Design the piece that hinges one leg of a tabletop telescope's stand to its hub. Sizes are from the hinge screw's axis, with the leg upright.

- The hub's lug is 8 mm wide with a 3.2 mm hole and a nose of 4 mm radius. Its flat top is at +4.2 mm; its underside slopes from −4.3 mm to −5.6 mm, 3 to 8 mm inward.
- The hub's wall is 11 mm inward. A turning plate passes at +13.5 mm.
- The leg is an aluminium tube, 10 mm outside and 8 mm inside, 198 mm long.
- It swings from upright to 30° outward and stops firmly at both ends.
- Friction of about 0.15 N m must hold it folded, and be adjustable from outside with standard M3 hardware.
- It must take 10 N across the foot, 205 mm away, against the spread stop.
- Indoor use by children; 150,000 a year.

At the stop, 10 N on a 205 mm lever makes 2 N m, so the leg needs a long hold. It is glued in a bore 5 mm deep and over a hollow stub 20 mm long, which share the bending.

The piece is moulded in ABS, parted on its middle plane, with one slide for the lug's slot and one for the leg's seat. A slanted land in the hood meets the lug's top at 30°; the slot's floor meets its underside when upright.

The slot is 0.3 mm wider than the lug. Rather than bend a cheek to close that, an M3 lock nut slides through a hexagon in one cheek and presses the lug against the other. About 100 N gives 0.3 × 100 × (2.2 + 2.9) = 153 N mm. The opposite cheek has a shallow seat for a washer and spring washer. The hood is the weak spot: I estimate that it yields at 14 N across the foot.

The part in CadQuery (millimetres):

```python
"""Leg socket. Its origin is on the hinge screw; the leg leaves along -z, and x points outward."""

from math import cos, radians, sin, tan
import cadquery as cq

DRAFT = 1
SEAT_DRAFT = 0.6
GLUE = 0.2  # play of a glued seat at its tight end
SPLAY = 30
LUG_W = 8
LUG_R = 4
LUG_H = 4.2
LUG_KNEE, LUG_HEEL = (-3, -4.3), (-8, -5.6)  # its underside, from the screw
SOCKET_W, SOCKET_R, SOCKET_RISE, SOCKET_L, SOCKET_CROWN = 14, 8, 2.5, 11.5, 2
HOOD_R, HOOD_Z, CHEEK_PLAY = 5.5, 6.2, 0.3  # the cheek under the screw's head lies on the lug, the other stays clear by CHEEK_PLAY
SOCKET_FLOOR, STUB_L, STUB_BORE = 6.4, 20, 3.6  # the leg stands on the floor, over a hollow stub
SCREW_HOLE = 3.2
SHIM_D = 7
SHIM_SUNK = 0.8
NUT_BOSS_D, NUT_BOSS_H = 10, 2
LOCK_AF = 5.5
LOCK_PLAY = 0.1  # across its flats: it slides through the cheek
LEG_D = 10
LEG_WALL = 1
LEG_BORE = LEG_D - 2 * LEG_WALL
SHIM_SEAT, LOCK_SEAT = SOCKET_W / 2 - SHIM_SUNK, LUG_W / 2


def lean(length, angle=SEAT_DRAFT):
    """How far a drafted face moves over this length."""
    return length * tan(radians(angle))


def polar(centre, radius, angle):
    return centre[0] + radius * cos(radians(angle)), centre[1] + radius * sin(radians(angle))


def make_socket_slot():
    """The room for the hub's lug; the hood's slanted land rests on the lug when the leg is spread."""
    touch = polar((0, 0), LUG_H, 90 - SPLAY)
    edge = polar(touch, (HOOD_Z - touch[1]) / sin(radians(SPLAY)), 180 - SPLAY)
    mouth = polar(touch, 2 * SOCKET_R, 180 - SPLAY)
    slot = (
        cq.Workplane("XZ", origin=(0, LUG_W, 0))
        .polyline([
            (mouth[0], LUG_HEEL[1]), LUG_HEEL, LUG_KNEE, (HOOD_R, -LUG_H),
            (HOOD_R, HOOD_Z - lean(SOCKET_R, DRAFT)), edge, mouth,
        ])
        .close()
        .extrude(2 * LUG_W)
        .edges(cq.selectors.NearestToPointSelector((HOOD_R, 0, HOOD_Z)))
        .fillet(HOOD_R)
    )
    length = 4 * SOCKET_R
    middle = -CHEEK_PLAY / 2
    narrow = (LUG_W + CHEEK_PLAY) / 2 - lean(HOOD_R - LUG_R)
    wide = narrow + lean(length)
    width = (
        cq.Workplane("XY", origin=(0, 0, -length / 2))
        .polyline([
            (HOOD_R, middle - narrow), (HOOD_R, middle + narrow),
            (HOOD_R - length, middle + wide), (HOOD_R - length, middle - wide),
        ])
        .close()
        .extrude(length)
    )
    return slot.intersect(width)


corner = 1.5
socket = (
    cq.Workplane("XZ")
    .moveTo(-SOCKET_R, SOCKET_RISE)
    .threePointArc((0, SOCKET_RISE + SOCKET_R), (SOCKET_R, SOCKET_RISE))
    .lineTo(SOCKET_R, corner - SOCKET_L)
    .tangentArcPoint((-corner, -corner))
    .lineTo(corner - SOCKET_R, -SOCKET_L)
    .tangentArcPoint((-corner, corner))
    .close()
    .extrude(SOCKET_W / 2, taper=SOCKET_CROWN)
    .mirror("XZ", union=True)
    .faces("<Y or >Y")
    .edges()
    .fillet(0.7)
)
nut_boss = (
    cq.Workplane("XZ", origin=(0, -SOCKET_W / 2, 0))
    .circle(NUT_BOSS_D / 2)
    .extrude(NUT_BOSS_H, taper=25)
)
socket = socket.union(nut_boss).cut(make_socket_slot())

# the leg is glued both in the bore and over the stub, which share its bending
leg_seat = (
    cq.Workplane("XY", origin=(0, 0, -SOCKET_FLOOR - SOCKET_L))
    .circle((LEG_D + GLUE) / 2 + lean(SOCKET_L))
    .extrude(SOCKET_L, taper=SEAT_DRAFT)
)
root, tip = (LEG_BORE - GLUE) / 2, -SOCKET_FLOOR - STUB_L
chamfer = 0.5
stub = (
    cq.Workplane("XZ")
    .polyline([
        (STUB_BORE / 2 + lean(STUB_L), tip),
        (root - lean(STUB_L) - chamfer, tip),
        (root - lean(STUB_L - chamfer), tip + chamfer),
        (root, -SOCKET_FLOOR),
        (STUB_BORE / 2, -SOCKET_FLOOR),
    ])
    .close()
    .revolve(360, (0, 0, 0), (0, 1, 0))
)
socket = socket.cut(leg_seat).union(stub)

screw_hole = cq.Workplane("XZ", origin=(0, SOCKET_W, 0)).circle(SCREW_HOLE / 2).extrude(2 * SOCKET_W)

# the ISO 10511 M3 nut passes through its cheek and draws the lug against the other, which has a seat for the washers
lock_depth = SOCKET_W / 2 + NUT_BOSS_H - LOCK_SEAT
lock_seat = (
    cq.Workplane("XZ", origin=(0, -LOCK_SEAT, 0))
    .polygon(6, (LOCK_AF + LOCK_PLAY) / cos(radians(30)))
    .workplane(offset=lock_depth)
    .polygon(6, (LOCK_AF + LOCK_PLAY + 2 * lean(lock_depth)) / cos(radians(30)))
    .loft(ruled=True)
)
shim_seat = (
    cq.Workplane("XZ", origin=(0, SHIM_SEAT, 0))
    .circle(SHIM_D / 2 + 0.2)
    .extrude(-SHIM_SUNK)
)

result = socket.cut(screw_hole).cut(lock_seat).cut(shim_seat)
```
